The 5.8 GHz antenna on a racing quadcopter is a cluster of fine wire loops on the end of a stiff cable. A two-part shell protects it; this is the half on the cable's side. Datum: the shell's end on the cable, z along the cable toward the loops, mm.

- The cable is 3.6 in diameter, and this half must not slip on it.
- The loops reach 14.4 from the axis. Their lowest points are at z = 10.1, about 10 from the axis.
- The other half meets this one at z = 12.3. It is 33 across outside and 30.6 inside, and is never taken off again.
- The material must let radio waves through and survive blows from any side.
- Light weight, as it hangs far behind the tail. 3,000 a year.

Polycarbonate passes radio waves, takes blows and welds well by ultrasound, so it suits all three demands. At this volume moulding gives the thin round shell directly.

The wall is 1.2 mm, but 2.4 mm at the rim, where it also carries the lip. A shallow dish, 33 mm across at the seam, rises slightly toward its rim. Its floor passes about 0.3 mm below the lowest loops, so the shell is no deeper than it must be. A lip 1 mm high stands above the seam with 0.05 mm of play inside the other half, and centres it for welding. Between two flat seams nothing would gather the ultrasound's energy, and the weld would be patchy. So this half's seam has a pointed ridge all round that melts first: 0.4 mm high, 0.46 mm wide at its foot, on a circle 31.4 mm across, which keeps it clear of lip and nicks.

The neck is a tube 5.7 mm across with a 3.7 mm bore, which leaves a thin gap for glue. A blow on the rim bends the shell where dish and neck meet. Six ribs, 1.3 mm thick at most, brace that corner at less mass than a thicker wall. There are also six small nicks at the seam, between the ribs.

CAD program (build123d, mm):

```python
"""Cap base. Six ribs brace the neck. The lip above the seam centres the dome for ultrasonic welding."""

import math
from build123d import *

DRAFT = 0.75
COAX_D = 3.6
CAP_D = 33
CAP_WALL = 1.2
CAP_SEAM = 12.3
CAP_NECK_D = 5.7
CAP_LIP = 1
CAP_FLOOR = (7.3, 9.8)
CAP_RIBS, CAP_RIB_T, CAP_RIB = 6, 1.3, [(3.4, 0, 0), (5.4, 6.5, 7.5), (13.5, 9.4, 0)]
CAP_NICK = (1.6, 1.3, 0.4)  # one at the seam between each two ribs
CAP_RIDGE = (31.4, 0.46, 0.4)  # diameter, width at the foot and height; it melts first in the weld


def path(corners, closed=True):
    """Lines and tangent arcs through corners (x, y, radius)."""
    points, edges, ends = [Vector(c[:-1]) for c in corners], [], []
    for k, p in enumerate(points):
        if not (r := corners[k][-1]):
            ends.append((p, p))
            continue
        a, b = (points[k - 1] - p).normalized(), (points[(k + 1) % len(points)] - p).normalized()
        half = math.radians(a.get_angle(b)) / 2
        ends.append((p + a * (r / math.tan(half)), p + b * (r / math.tan(half))))
        edges.append(Edge.make_three_point_arc(ends[-1][0], p + (a + b).normalized() * (r / math.sin(half) - r), ends[-1][1]))
    edges += [Edge.make_line(a[1], b[0]) for a, b in zip(ends, ends[1:] + ends[:closed]) if (a[1] - b[0]).length > 1e-6]
    return Wire(edges)


def grown(corners, by):
    """The corners of a closed outline, moved outward by so much."""
    points, out = [Vector(c[:2]) for c in corners], []
    sense = math.copysign(1, sum(a.cross(b).Z for a, b in zip(points, points[1:] + points[:1])))
    for k, p in enumerate(points):
        a, b = (p - points[k - 1]).normalized(), (points[(k + 1) % len(points)] - p).normalized()
        q = p + (a + b).cross(Vector(0, 0, sense)) * (by / (1 + a.dot(b)))
        out.append((q.X, q.Y, corners[k][2] and max(corners[k][2] + by * sense * math.copysign(1, a.cross(b).Z), 0.2)))
    return out


def region(corners, by=0):
    """The face inside a closed outline, looking up."""
    face = Face(path(grown(corners, by)))
    return face if face.normal_at().Z > 0 else -face


def drafted(corners, z, height, degrees=DRAFT, by=0):
    """A prism on an outline at z that narrows by the draft as it rises (or, with a negative height, as it sinks)."""
    prism = Solid.extrude(Pos(0, 0, z) * region(corners, by), (0, 0, height))
    sides = [face for face in prism.faces() if abs(face.normal_at().Z) < 0.5]
    return prism.draft(sides, Plane((0, 0, z), z_dir=(0, 0, height)), degrees)


def oblong(x, y, length, width, r=0, turn=0):
    """The corners of a rectangle round x, y."""
    return [(*tuple((Location((x, y, 0), (0, 0, turn)) * Location((u * length / 2, v * width / 2))).position)[:2], r) for u, v in ((1, 1), (-1, 1), (-1, -1), (1, -1))]


def turned(profile):
    """The half section (r, z) of a round piece, ready to revolve about z."""
    return Plane.XZ * region([(*p, 0)[:3] for p in profile])


def cap_base_profile(inset):
    """The funnel and the dish, from the neck to the seam: r, z and the corner's radius."""
    r = CAP_D / 2 - inset
    return [(CAP_NECK_D / 2 + 0.35 - inset, CAP_FLOOR[0] + inset * 0.8, 3 + inset), (r - 0.1, CAP_FLOOR[1] + inset * 0.8, 2.4 - inset), (r, CAP_SEAM)]


def cap_nicks():
    wide, high, deep = CAP_NICK
    nick = drafted(oblong(CAP_D / 2, 0, 2 * deep, wide), CAP_SEAM, -high, 3)
    return [Rot(0, 0, (k + 0.5) * 360 / CAP_RIBS) * nick for k in range(CAP_RIBS)]


def cap_ridge():
    """The pointed ridge on the seam, from its outer foot to its inner: r and z."""
    d, wide, high = CAP_RIDGE
    return [((d + wide) / 2, CAP_SEAM), (d / 2, CAP_SEAM + high), ((d - wide) / 2, CAP_SEAM)]


bore, lip = (COAX_D + 0.1) / 2, CAP_D / 2 - CAP_WALL - 0.05
funnel, (_, floor, _), _ = cap_base_profile(CAP_WALL)
with BuildPart() as rib:
    extrude(turned([(bore + 0.5, 0), *CAP_RIB, (CAP_RIB[-1][0], CAP_FLOOR[1]), cap_base_profile(CAP_WALL / 2)[0]]), amount=CAP_RIB_T, both=True)
    add(drafted(oblong(CAP_D / 4, 0, CAP_D / 2, CAP_RIB_T), CAP_SEAM, -CAP_SEAM, 0.5), mode=Mode.INTERSECT)
with BuildPart() as cap:
    revolve(turned([(bore, 0), (CAP_NECK_D / 2, 0), *cap_base_profile(0), *cap_ridge(), (lip, CAP_SEAM), (lip - 0.05, CAP_SEAM + CAP_LIP), (lip - CAP_LIP - 0.1, CAP_SEAM + CAP_LIP),
                    (lip - CAP_LIP - 0.2, floor - 0.2, 1), funnel, (bore, 2.5)]), Axis.Z)
    with PolarLocations(0, CAP_RIBS):
        add(rib.part)
    add(cap_nicks(), mode=Mode.SUBTRACT)

result = cap.part
```
